Design the structural wheel that links a mower's steel hub to its tyre. All positions count outward along the axle from the tyre's inner side.

- Steel hub, to be held for good: diameter 16.4 from 3.5 to 19.5, with a hexagon 20 across flats and 8 thick at its middle, corners rounded 2.
- Tyre: thermoplastic elastomer, 32 wide, on a seat of radius 87.6, lapping the rim's outer face at 31.
- Decorative face: radius 76.6, standing at 6.5 on its outer wall, 2.2 thick with its foot chamfered 0.6 outside, and on three bosses of diameter 5.6; the rest of it and its hub cap lie from 19.5 outward; three fixings at radius 52, in the bosses, reached from the inner side.
- Fixed drive cover on the inner side: radius 14.4, up to -3.3.
- Loads: 132 N radial on a kerb, 5 N m peak torque in both directions.
- Wet grass, mud, sun, frost.
- Required: 40,000 a year.

The hub is placed in the tool and the wheel moulded round it. Its hexagon carries the torque: 5000 N mm over six flats, 8 mm thick with 4.6 mm of half-flat left beside the rounded corners, gives about 10 MPa. PP-GF30 takes that, and a polypropylene-based tyre compound bonds to it.

A 3 mm web joins hub and rim. It lies at the inner side, from 3.5 to 6.5, which leaves room outside it for the face's wall and bosses. Six ribs run from the hub boss to radius 45, where the bending is greatest. They end at 19.5, under the face and its cap.

The rim is folded: two walls of about 2.5 mm joined at the outer edge. It resists ovalling without a thick section that would sink or warp. The fold opens inward, so the tool needs no slide.

The dish is 77.2 mm in radius at its foot and gives the face 0.6 mm of room. Three 3.4 mm holes take its screws from behind.

The part in build123d (millimetres):

```python
"""Wheel."""

import math
from build123d import *

CORNER_R = 1.5
THIN_CORNER_R = 1.2
ROOT_R = 0.7
BIG = 3.9
SMALL = 2.9
CLEAR = {BIG: 4.5, SMALL: 3.4, 4: 4.5}
TYRE_WIDE = 32
RIM_R = 87.6
FACE_R = 76.6
SPOKES = 6
WEB_Z, HUB_Z = (3.5, 6.5), 19.5  # measured from the tyre's inner side
RIM_GROOVE = (82, 84, 0.8)
HUB_D, HUB_HEX, HUB_BOSS_R = 16.4, (20, 8), 13.2  # the steel hub, its hexagon, and the wheel's boss round it
FACE_SCREWS_R = 52


def rounded(corners, inset=0.0, plane=Plane.XY):
    """A closed outline through corners (u, v, radius), moved in by inset."""
    points = [Vector(c[0], c[1]) for c in corners]
    hand = math.copysign(1, sum(a.cross(b).Z for a, b in zip(points, points[1:] + points[:1])))
    bends = []
    for k, corner in enumerate(corners):
        come, go = (points[k] - points[k - 1]).normalized(), (points[(k + 1) % len(points)] - points[k]).normalized()
        turn = math.atan2(come.cross(go).Z, come.dot(go))
        left = Vector(-come.Y - go.Y, come.X + go.X).normalized()
        tip = points[k] + left * (hand * inset / math.cos(turn / 2))
        radius = max(corner[2] - inset * hand * math.copysign(1, turn), 0.3) if corner[2] else 0
        leg, sag = radius * abs(math.tan(turn / 2)), radius * (1 / math.cos(turn / 2) - 1)
        bends.append([plane.from_local_coords(p) for p in (tip - come * leg, tip + left * math.copysign(sag, turn), tip + go * leg)])
    edges = []
    for bend, after, corner in zip(bends, bends[1:] + bends[:1], corners):
        edges += [Edge.make_three_point_arc(*bend)] if corner[2] else []
        edges.append(Edge.make_line(bend[2], after[0]))
    return Wire(edges)


def level(z):
    return Plane.XY.offset(z)


def prism(corners, start, end, draft=0.0, inset=0.0, planes=level):
    """An outline drawn from start to end; it narrows by the draft on the way."""
    lean = abs(end - start) * math.tan(math.radians(draft))
    if not draft:
        return Solid.extrude(Face(rounded(corners, inset, planes(start))), planes(end).origin - planes(start).origin)
    return Solid.make_loft([rounded(corners, inset, planes(start)), rounded(corners, inset + lean, planes(end))], ruled=True)


def oblong(width, length, radius=0.0, x=0.0, y=0.0):
    return [(x + i * width / 2, y + j * length / 2, radius) for i, j in ((-1, -1), (1, -1), (1, 1), (-1, 1))]


def post(d, start, end, x=0.0, y=0.0, draft=0.0, planes=level):
    """A round pin or hole, d across at start; it narrows by the draft toward end."""
    way = planes(end).origin - planes(start).origin
    foot = Plane(planes(start).from_local_coords((x, y)), x_dir=planes(start).x_dir, z_dir=way)
    if not draft:
        return Solid.make_cylinder(d / 2, way.length, foot)
    return Solid.make_cone(d / 2, d / 2 - way.length * math.tan(math.radians(draft)), way.length, foot)


def turned(profile):
    """A body of revolution about z through corners (r, z) or (r, z, radius)."""
    return Solid.revolve(Face(rounded([(*c, 0)[:3] for c in profile], 0, Plane.XZ)), 360, Axis.Z)


def polar(radius, count, first=0.0):
    return [(radius * math.cos(a), radius * math.sin(a)) for a in (math.radians(first + 360 * k / count) for k in range(count))]


def spun(shape, angles):
    return [shape.rotate(Axis.Z, a) for a in angles]


def rib(a, b, start, end, thick=1.8, draft=0.7):
    """A rib from a to b in plan; thick at start."""
    way = Vector(*b) - Vector(*a)
    middle = (Vector(*a) + Vector(*b)) / 2
    return prism(oblong(way.length, thick), start, end, draft).rotate(Axis.Z, math.degrees(math.atan2(way.Y, way.X))).translate(middle)


SPOKE_ANGLES = [90 + 360 * k / SPOKES for k in range(SPOKES)]
FACE_SCREWS = polar(FACE_SCREWS_R, 3, 90)
RIM_TOP = TYRE_WIDE - 1


def hub_body():
    """The outside of the steel hub."""
    (flats, thick), middle = HUB_HEX, (WEB_Z[0] + HUB_Z) / 2
    return post(HUB_D, WEB_Z[0], HUB_Z) + prism([(x, y, 2) for x, y in polar(flats / math.sqrt(3), 6)], middle - thick / 2, middle + thick / 2)


(low, high), (inner, outer, deep), r = WEB_Z, RIM_GROOVE, THIN_CORNER_R
with BuildPart() as wheel:
    add(turned([(0, low), (FACE_R + 3.1, low, r + 2.5), (FACE_R + 3.4, RIM_TOP - 2.6, r), (RIM_R - 2.9, RIM_TOP - 2.6, r), (RIM_R - 2.6, 0), (RIM_R, 0), (RIM_R - 0.3, RIM_TOP),
                (FACE_R + 0.9, RIM_TOP, 0.8), (FACE_R + 0.6, high, r), (HUB_BOSS_R + 0.2, high, CORNER_R), (HUB_BOSS_R - 0.1, HUB_Z - 3), (HUB_BOSS_R - 2, HUB_Z), (0, HUB_Z)]))
    add(spun(rib((HUB_D / 2 + 1, 0), (FACE_SCREWS_R - 7, 0), high - 1, HUB_Z, 2.2), SPOKE_ANGLES))
    fillet([e for e in wheel.edges(Select.NEW) if (e @ 0.5).Z < HUB_Z - 0.1], ROOT_R)
    add([hub_body(), turned([(inner, RIM_TOP), (inner + 0.3, RIM_TOP - deep), (outer - 0.3, RIM_TOP - deep), (outer, RIM_TOP)])], mode=Mode.SUBTRACT)
    add([post(CLEAR[SMALL], 0, high + 1, x, y) for x, y in FACE_SCREWS], mode=Mode.SUBTRACT)

result = wheel.part
```
